Design the piston rod of a jaw cylinder on an excavator's stone grapple.
- Datum: the piston's rod-side face. The piston is 62 mm long. Its bore is 25 mm for the first 20 mm, with a lead-in that opens to 26 mm at the face, then threaded M24 x 2. An M8 set screw enters from its side 53 mm from the datum. An O-ring in the 25 mm bore seals on the rod.
- The other way, an eye with a flat face is welded on at 248 mm, and must be joined through its full section.
- Guide bore 40 mm, with a polyurethane seal and wiper.
- Pin to pin, the cylinder is 575 mm long when extended.
- Loads: 94 kN push; 190 kN pull when the machine pushes with a shut jaw.
- Grit, mud and rain on the exposed length.
- Yearly quantity: 600.

The pull governs. The weakest place is the thread's relief groove, 21 mm across, where 190 kN makes 549 MPa. In bar just over 40 mm, quenched and tempered 42CrMo4 yields at 650 MPa or more, so the rod is turned from that bar. Repeated pulls can start cracks in sharp corners, so the groove has radii of 1 mm and the shoulder's inner corner one of 0.5 mm, which the piston's lead-in clears.

The running part is ground to 39.9 mm and hard chromed against grit and rust. In push it is far from buckling: about 780 kN over the 575 mm length, against 94 kN.

At the piston end a shoulder bears on the piston's face over about 600 mm², or 157 MPa from the full push alone. Next to it a 24.95 mm seat centres the piston and gives the O-ring a smooth face. The M24 x 2 thread follows, tightened to 600 N m. Beyond it a plain 20 mm tail takes the set screw, which would damage a thread.

The other end is coned over 14 mm of its length, down to 4 mm across, for the weld to the eye. A cone of 45° would stop at about 12 mm and leave that core, 9% of the section, unjoined. At 4 mm the weld's root has only 2 mm to melt from all round, so it fuses through.

The part in CadQuery (millimetres):

```python
"""Piston rod. z = 0 is the end of its tail, and z runs toward the eye; the datum, the piston's rod-side face, lies at z = 60."""

import cadquery as cq

M24X2_D = 24
LEAD_IN = 1
ROD_D = 40
SHUT_LENGTH = 398
EYE_FLAT = 34
BARREL_FROM = 44
CAP_SPIGOT = 10
ROD_BEVEL = 14
ROD_TIP_D = 4  # small enough for the weld's root to fuse through
PISTON_L = 62
PISTON_SEAT_D = 25
PISTON_SEAT_L = 20
ROD_TAIL_D = 20
ROD_TAIL_L = 13
THREAD_RELIEF = 4
RELIEF_R = 1  # this and the next keep repeated pulls from starting cracks in the inside corners
SHOULDER_R = 0.5  # clears the lead-in of the piston's bore
ROD_PLAY = 0.12
PISTON_FROM = BARREL_FROM + CAP_SPIGOT
ROD_FROM = PISTON_FROM + 2
ROD_L = SHUT_LENGTH - EYE_FLAT - ROD_FROM

ROD_SHOULDER = PISTON_FROM + PISTON_L - ROD_FROM
ROD_SEAT_FROM = ROD_SHOULDER - PISTON_SEAT_L + 1
ROD_RELIEF_D = M24X2_D - 3

rod_r = (ROD_D - ROD_PLAY) / 2
seat_r = (PISTON_SEAT_D - 0.05) / 2
relief_from = ROD_SEAT_FROM - THREAD_RELIEF

rod = (
    cq.Workplane("XZ")
    # tail
    .lineTo(ROD_TAIL_D / 2 - LEAD_IN, 0)
    .lineTo(ROD_TAIL_D / 2, LEAD_IN)
    .lineTo(ROD_TAIL_D / 2, ROD_TAIL_L - 2)
    # thread and its relief
    .lineTo(M24X2_D / 2, ROD_TAIL_L)
    .lineTo(M24X2_D / 2, relief_from)
    .lineTo(ROD_RELIEF_D / 2 + RELIEF_R, relief_from)
    .tangentArcPoint((-RELIEF_R, RELIEF_R))
    .lineTo(ROD_RELIEF_D / 2, ROD_SEAT_FROM - RELIEF_R)
    .tangentArcPoint((RELIEF_R, RELIEF_R))
    .lineTo(M24X2_D / 2, ROD_SEAT_FROM)
    # piston seat and shoulder
    .lineTo(seat_r, ROD_SEAT_FROM + 2)
    .lineTo(seat_r, ROD_SHOULDER - SHOULDER_R)
    .tangentArcPoint((SHOULDER_R, SHOULDER_R))
    .lineTo(rod_r - LEAD_IN, ROD_SHOULDER)
    .lineTo(rod_r, ROD_SHOULDER + 4)
    # weld bevel at the eye
    .lineTo(rod_r, ROD_L - ROD_BEVEL)
    .lineTo(ROD_TIP_D / 2, ROD_L)
    .lineTo(0, ROD_L)
    .close()
    .revolve(360, (0, 0, 0), (0, 1, 0))
)

result = rod
```
